Design the fitting that closes the upper end of a thin strut and takes a flat foot plate. The strut is an aluminium tube, 8 mm outside and 7.4 mm inside.

From the tube's end, the foot's M3 × 6 screw lies 11.5 mm out, square to the tube. The foot is 1.5 mm thick, and the face that meets your part is 1 mm to one side of the tube's axis. Around the screw the foot has a round ear of 4.5 mm radius, and it leans about 25 degrees from the tube's line. The screw comes through the foot into your part, and is done up from that side alone.

A bad landing pushes with 50 N and pulls with 27 N. This is for an airship with sixteen of these, 80 a year, so grams count.

The screw is done up from one side, so the thread has to be in the fitting, and a thread this short wants metal. I turn it from 6061-T6 bar and mill one flat.

A plug of 7.3 mm diameter goes 10 mm into the tube and leaves 0.05 mm all round for glue. Outside, the body matches the tube at 8 mm and is 16 mm long. The flat takes away everything more than 1 mm to one side of the axis over the last 11 mm. The foot's ear begins 7 mm from the tube's end and the flat begins at 5 mm, so the ear clears the step at its angle.

That leaves 5 mm of metal under the foot. The M3 × 6 screw has 4.5 mm left after the foot, and all of it finds thread.

To save mass, the plug is drilled out to 5.5 mm for 12 mm. Its wall is then 0.9 mm, and the hole stops before the flat begins.

CAD program (OpenSCAD, mm):

```openscad
// Strut end.

$fn = 96;

STRUT_D = 8;
TUBE_WALL = 0.3;
PLUG_L = 10;
STRUT_END_L = 16;
PIN_FROM_TIP = 4.5;
FLAT_L = 11;
FLAT_AT = 1;
PLUG_BORE = 5.5;  // drilled hollow, for lightness
PLUG_BORE_L = 12;
eps = 0.01;

// A round feature along X.
module disc(d, x0, x1, at = [0, 0])
    translate([x0, at[0], at[1]])
        rotate([0, 90, 0])
            cylinder(d = d, h = x1 - x0);

// A turned solid about Z, from [place along the axis, diameter] corners.
module turned(profile)
    rotate_extrude()
        polygon([for (p = profile) [p[1] / 2, p[0]]]);

PLUG_D = STRUT_D - 2 * TUBE_WALL - 0.1;
DRILL_POINT = PLUG_BORE / 2 / tan(140 / 2);
STRUT_END_PROFILE = [
    [-PLUG_L, PLUG_D - 1],
    [0.5 - PLUG_L, PLUG_D],
    [0, PLUG_D],
    [0, STRUT_D],
    [STRUT_END_L - 1, STRUT_D],
    [STRUT_END_L, STRUT_D - 2]
];

module end() {
    bore_floor = PLUG_BORE_L - PLUG_L;
    difference() {
        turned(concat(
            [[bore_floor + DRILL_POINT, 0], [bore_floor, PLUG_BORE], [-PLUG_L, PLUG_BORE]],
            STRUT_END_PROFILE,
            [[STRUT_END_L, 0]]
        ));
        translate([FLAT_AT, -STRUT_D, STRUT_END_L - FLAT_L])
            cube([STRUT_D, 2 * STRUT_D, FLAT_L + eps]);
        disc(3, -STRUT_D, STRUT_D, [0, STRUT_END_L - PIN_FROM_TIP]);
    }
}

end();
```
